Reels of up to 110 kg and 350 mm long are carried on this mandrel, upright or level, by cores of 76 mm bore. Distances run from the socket face that the reel's end lies against. Behind the face, the socket has an M60 x 2 thread 36 mm deep and a radial M8 locking screw 9 mm down. Ahead of it, four jaws, 10 mm thick and 60 mm long, slide radially, centred at 135 mm; two 3 mm rubber rings, 22 mm either side of that centre, draw them in. A 35 mm wedge moves along the axis inside, and its tip comes to 178 mm. Each machine has two mandrels, the second with taller jaws, so 300 a year are made.

Held level, the reel's weight acts 175 mm out and bends the root. The thread's undercut leaves 57 mm outside and 35.5 mm inside. At its far end 1,080 N makes 204 N m, or 13 MPa, so strength is ample.

The body is 70 mm across, which leaves 3 mm all round in the core, and 190 mm long with a 10 mm lead-in at the nose. The 35.5 mm bore guides the wedge and stops at 182 mm, 4 mm past its tip, so the nose stays closed. The locking screw bears in the 14 mm long undercut.

It is turned, bored and threaded first. Four slots, 10.2 x 60.2 mm, are then milled, with 8 mm reliefs so that square jaws fit into their corners. Two grooves down to 59 mm diameter let the rings sink below the surface when the jaws are drawn in. 42CrMo4 resists wear in the slots, and zinc protects it.

The model, in build123d:

```python
"""Mandrel. z runs from its shoulder to its nose."""

from collections import namedtuple
from build123d import *

LEAD = 0.5
Thread = namedtuple("Thread", "d pitch")
RELIEF_DEPTH = 1.5
ROOT = Thread(60, 2)
ROOT_L = 36
ROOT_NECK = 14
MANDREL_D, MANDREL_L, MANDREL_BORE, MANDREL_FLOOR, MANDREL_NOSE = 70, 190, 35.5, 182, 10
JAWS = 4
JAW_Z = 135
JAW_L = 60
JAW_T = 10
JAW_PLAY = 0.2
SLOT_RELIEF = 8
TOOTH_R = 2.5
RING_PITCH = 44
RING_GROOVE = 59
SIDE = Rot(90, 0, 0)
SIDES = (1, -1)


def corners(w, h=None):
    return [(sx * w / 2, sy * (h or w) / 2) for sx in SIDES for sy in SIDES]


def pair(pitch):
    return [(s * pitch / 2, 0) for s in SIDES]


def patch(x0, x1, y0, y1, r=0, mode=Mode.ADD):
    """A rectangle between limits, in the open sketch."""
    with Locations(((x0 + x1) / 2, (y0 + y1) / 2)):
        if r:
            RectangleRounded(abs(x1 - x0), abs(y1 - y0), r, mode=mode)
        else:
            Rectangle(abs(x1 - x0), abs(y1 - y0), mode=mode)


def discs(d, *points, mode=Mode.ADD):
    with Locations(*points):
        Circle(d / 2, mode=mode)


def outline(*points, mode=Mode.ADD):
    """A polygon in the open sketch, whichever way round its corners are given."""
    area = sum(a[0] * b[1] - a[1] * b[0] for a, b in zip(points, points[1:] + points[:1]))
    Polygon(*(points if area > 0 else points[::-1]), align=None, mode=mode)


def spun(*points, mode=Mode.ADD):
    """An outline of (radius, z) points, revolved about z."""
    with BuildSketch(Plane.XZ) as half:
        outline(*points)
    revolve(half.sketch, Axis.Z, mode=mode)


def stepped(outside, inside=(), lead=LEAD):
    """A turned body from steps (diameter, from z, to z), with a lead-in on every outer corner."""
    with BuildSketch(Plane.XZ) as half:
        for mode, steps in ((Mode.ADD, outside), (Mode.SUBTRACT, inside)):
            for d, z0, z1 in steps:
                patch(0, d / 2, z0, z1, mode=mode)
        if lead:
            face = half.sketch_local.face()
            chamfer([v for v in half.vertices() if v.X > lead and sum(face.is_inside((v.X + x, v.Y + y)) for x, y in corners(0.02)) == 1], lead)
    revolve(half.sketch, Axis.Z)


def groove(d, z0, z1, to_d):
    spun((d / 2, z0), (to_d / 2, z0), (to_d / 2, z1), (d / 2, z1), mode=Mode.SUBTRACT)


slot = (JAW_T + JAW_PLAY, JAW_L + JAW_PLAY)
with BuildPart() as mandrel:
    stepped([(ROOT.d, -ROOT_L, 0), (MANDREL_D, 0, MANDREL_L)], [(MANDREL_BORE, -ROOT_L, MANDREL_FLOOR)])
    spun((MANDREL_D / 2, MANDREL_L - MANDREL_NOSE), (MANDREL_D / 2, MANDREL_L), (MANDREL_D / 2 - MANDREL_NOSE, MANDREL_L), mode=Mode.SUBTRACT)
    groove(ROOT.d - 2 * RELIEF_DEPTH, -ROOT_NECK, 0, ROOT.d + 1)  # the locking screw bears here
    for z, _ in pair(RING_PITCH):
        groove(RING_GROOVE, JAW_Z + z - TOOTH_R, JAW_Z + z + TOOTH_R, MANDREL_D + 1)
    for k in range(JAWS):
        with BuildSketch(Plane(Rot(0, 0, 360 * k / JAWS) * Pos(0, 0, JAW_Z) * SIDE)):
            Rectangle(*slot)
            discs(SLOT_RELIEF, *corners(slot[0], slot[1] - SLOT_RELIEF))  # corner reliefs
        extrude(amount=MANDREL_D, mode=Mode.SUBTRACT)

result = mandrel.part
```
